A cable jack sits in the curved side of a guitar body, and its flat shoulder rocks on the inside of the curve. We want a piece between the two, glued in place. 120 a year.

- Wall: 3 mm thick, inner face hollow at 165 mm radius, curved in one direction only.
- Clear height on the wall between two glued strips: 18 mm, centred on the jack.
- Jack: bush 9.5 mm in diameter and 9.5 mm long, through the wall, square to it. Shoulder and toothed washer are 16 mm across.
- The washer inside takes 0.6 mm of the bush, and the nut with its washer outside 2.5 mm.

Players step on cables, so the jack gets pulled and levered. The piece is out of sight, in indoor air that is sometimes damp.

The bush sets the thickness. Of its 9.5 mm, the wall, nut and washers use 6.1 mm, so 3.4 mm is left. I take 3 mm plywood, whose crossed plies resist splitting round the hole.

One face is milled to 165 mm radius to lie against the wall. The other stays flat for the toothed washer, which would otherwise have about 0.2 mm of gap under it across 16 mm.

The patch is 40 mm long, well beyond the washer at each side, so that a levered plug is spread along the wall. The curve thins it to 1.8 mm at the ends. It is 17.5 mm high, which leaves a quarter of a millimetre at each strip. The hole is 9.7 mm, an easy fit on the bush.

CAD program (CadQuery, mm):

```python
"""Jack patch."""

import math

import cadquery as cq

LOWER_BOUT = [(200, 12), (168, 68), (136, 45), (360, 9), (44, -72)]
RIM_T = 3
JACK_HOLE = 9.7
PATCH_L, PATCH_H, PATCH_T, PATCH_R = 40, 17.5, 3, LOWER_BOUT[1][0] - RIM_T  # doubles the rim behind the jack, and gives it a flat seat

# height of the curved back at the two ends
end_t = PATCH_T - PATCH_R + math.sqrt(PATCH_R**2 - (PATCH_L / 2) ** 2)

patch = (
    cq.Workplane("YZ")
    .moveTo(-PATCH_L / 2, 0)
    .lineTo(PATCH_L / 2, 0)
    .lineTo(PATCH_L / 2, end_t)
    .threePointArc((0, PATCH_T), (-PATCH_L / 2, end_t))
    .close()
    .extrude(PATCH_H / 2, both=True)
    .faces("<Z")
    .workplane(origin=(0, 0, 0))
    .hole(JACK_HOLE)
)

result = patch
```
